Blood smears are stained face down on this platen, with 0.2 to 0.5 mL of each liquid. Datum: path centre, mid-track, top of the supporting shelf; slides travel toward +y.

Two screws, axes at x ±51 and 23 up, crest radius 17, carry slides 76 × 25 × 1. These load upright, 3.2 apart, from y −177.6 to −126.4, and tip at about −118. Then they lie across the path, undersides 17.2 up, moving 28 mm a minute. From y 136 the shelf is open for drying air and for slides to drop.

Spouts with 4 mm shanks, 7 long, enter from below at y −67 (stain), −24 (buffer) and 101 (rinse); an 8 mm drain sits at (−21, 113). Stain needs 1 minute alone, 3.5 with buffer. The shelf has M3 threads at (±21, −183) and (±21, 127). The latter also hold a 54 wide baffle, seated 9 up, whose drips must drain. Bench slope: 0.3°. Liquids include methanol. Yearly: 1,000.

Half a millilitre is too little for a bath, so each slide rides on two rails 0.2 above a flat land, and liquid spreads between them by capillarity: 48 × 25 × 0.2 = 0.24 mL. Rails and lands are milled in one set-up from one piece of acetal, so the shelf's accuracy doesn't affect that gap. Acetal withstands methanol and water.

The main land runs from y −81.5 to 92. Stain gets 43/28 = 1.5 minutes alone, and the slide's front edge gets 103.5/28 = 3.7 with buffer. Three staggered grooves mix the two. Rinse has its own land, 5 further on.

A trough round both lands falls 4 over 207, about 1.1°, so it still drains on a sloping bench. A 6 wide notch lets the baffle's seat drain into it.

Seventeen engraved lines mark the loading places, and a ramp from −124 to −112 trips each slide's foot. Beyond 136 only the rails continue, to 164, which leaves the smear open to the air.

CAD program (CadQuery, mm):

```python
"""Platen. The origin lies 117 (SHELF) below the brief's datum; x in DRAIN and PLATEN_SCREWS is 126 (TRACK_X) more than from the path's centre."""

import cadquery as cq

SHELF = 117
CLEAR = {3: 3.4, 4: 4.5}
TRACK_X = 126
FINE_PITCH = 3.2
KINK = 118
LAND, GAP, LOADING, TROUGH = 134, 0.2, 127, (129.5, 125.5)  # the trough falls toward its drain
RAIL, RELIEF = LAND + GAP, LAND - 1  # only the rails touch a slide that lies on its smear
PLATEN_HALF, RAIL_W, LAND_HALF = 33, 2.5, 24
PLATEN_START, RAMP, TROUGH_Y, PLATEN_END, RAIL_END = -194, (-KINK - 6, -KINK + 6), (-88, 119), 136, 164
LANDS = [(-81.5, 92), (97, 107)]
MIXING_GROOVES = [(-19, -LAND_HALF, LAND_HALF), (-2, -LAND_HALF, 10), (16, -14, LAND_HALF)]  # y, from, to
ORIFICES, DRAIN, DRAIN_D = (-67, -24, 101), (105, 113), 8
PLATEN_SCREWS, PLATEN_SEAT = [(TRACK_X + dx, y) for y in (-183, 127) for dx in (-21, 21)], 124
GROOVE, LINE, LINE_HALF = (2, 1), (1, 0.2), 28  # width and depth
LOADING_LINES = [-KINK - FINE_PITCH * n - 2 for n in range(2, 19)]
SPOUT_D = 4
SPOUT_IN = 7
ORIFICE_D = 1.5
BAFFLE_SEAT = 126
SEAT_Y = (TROUGH_Y[1] + RAIL_W, PLATEN_END - 2)
DAM = 129
NOTCH = 6


def at_z(z):
    return cq.Workplane("XY", origin=(0, 0, z))


def block(x, y, z, radius=0):
    """A block that runs from z[0] to z[1], with its upright edges rounded by radius."""
    body = at_z(z[0]).center(sum(x) / 2, sum(y) / 2).rect(x[1] - x[0], y[1] - y[0]).extrude(z[1] - z[0])
    return body.edges("|Z").fillet(radius) if radius else body


def pegs(z, points, d, height):
    """Round pegs that stand on the height z."""
    return at_z(z).pushPoints(points).circle(d / 2).extrude(height)


inner, drain = PLATEN_HALF - RAIL_W, DRAIN[0] - TRACK_X

# the ramp trips the foot of an upright slide, which falls on its smear
platen = (
    cq.Workplane("YZ")
    .polyline([(PLATEN_START, SHELF), (RAIL_END, SHELF), (RAIL_END, RAIL), (RAMP[1], RAIL), (RAMP[0], LOADING), (PLATEN_START, LOADING)])
    .close()
    .extrude(PLATEN_HALF, both=True)
    .cut(block((-inner, inner), (RAMP[0], RAIL_END), (RELIEF, RAIL)))
    .cut(block((-inner, inner), TROUGH_Y, (SHELF, RAIL), 3))
)

# the trough's floor
floor = (
    cq.Workplane("YZ")
    .polyline([(TROUGH_Y[0], SHELF), (TROUGH_Y[1], SHELF), (TROUGH_Y[1], TROUGH[1]), (TROUGH_Y[0], TROUGH[0])])
    .close()
    .extrude(inner, both=True)
)
platen = platen.union(floor)

for span in LANDS:
    platen = platen.union(block((-LAND_HALF, LAND_HALF), span, (SHELF, LAND)))
for y, start, end in MIXING_GROOVES:
    groove = at_z(LAND).center((start + end) / 2, y).slot2D(end - start + GROOVE[0], GROOVE[0]).extrude(-GROOVE[1])
    platen = platen.cut(groove)

platen = (
    platen
    .cut(block((-inner, inner), (SEAT_Y[0], RAIL_END + 10), (DAM, RAIL), 3))
    .cut(block((-inner, inner), SEAT_Y, (BAFFLE_SEAT, RAIL), 3))
    .cut(block((drain - NOTCH / 2, drain + NOTCH / 2), (DRAIN[1], SEAT_Y[1]), (BAFFLE_SEAT, RAIL)))  # drains the baffle's seat into the trough
    .cut(block((-inner, inner), (PLATEN_END, RAIL_END + 10), (SHELF, RAIL), 5))
)

# the lines that slides are loaded by
lines = (
    at_z(LOADING)
    .pushPoints([(0, y) for y in LOADING_LINES])
    .slot2D(2 * LINE_HALF + LINE[0], LINE[0])
    .extrude(-LINE[1])
)
platen = platen.cut(lines)

screws = [(x - TRACK_X, y) for x, y in PLATEN_SCREWS]
orifices = [(0, y) for y in ORIFICES]
result = (
    platen
    .cut(pegs(SHELF, screws, CLEAR[3], 20))
    .cut(pegs(PLATEN_SEAT, screws[:2], 6.5, 10))
    .cut(pegs(SHELF, orifices, SPOUT_D, SPOUT_IN + 0.4))
    .cut(pegs(SHELF, orifices, SPOUT_D - 0.2, SPOUT_IN + 1))
    .cut(pegs(SHELF, orifices, ORIFICE_D, 20))
    .cut(pegs(SHELF, [(drain, DRAIN[1])], DRAIN_D, 20))
)
```
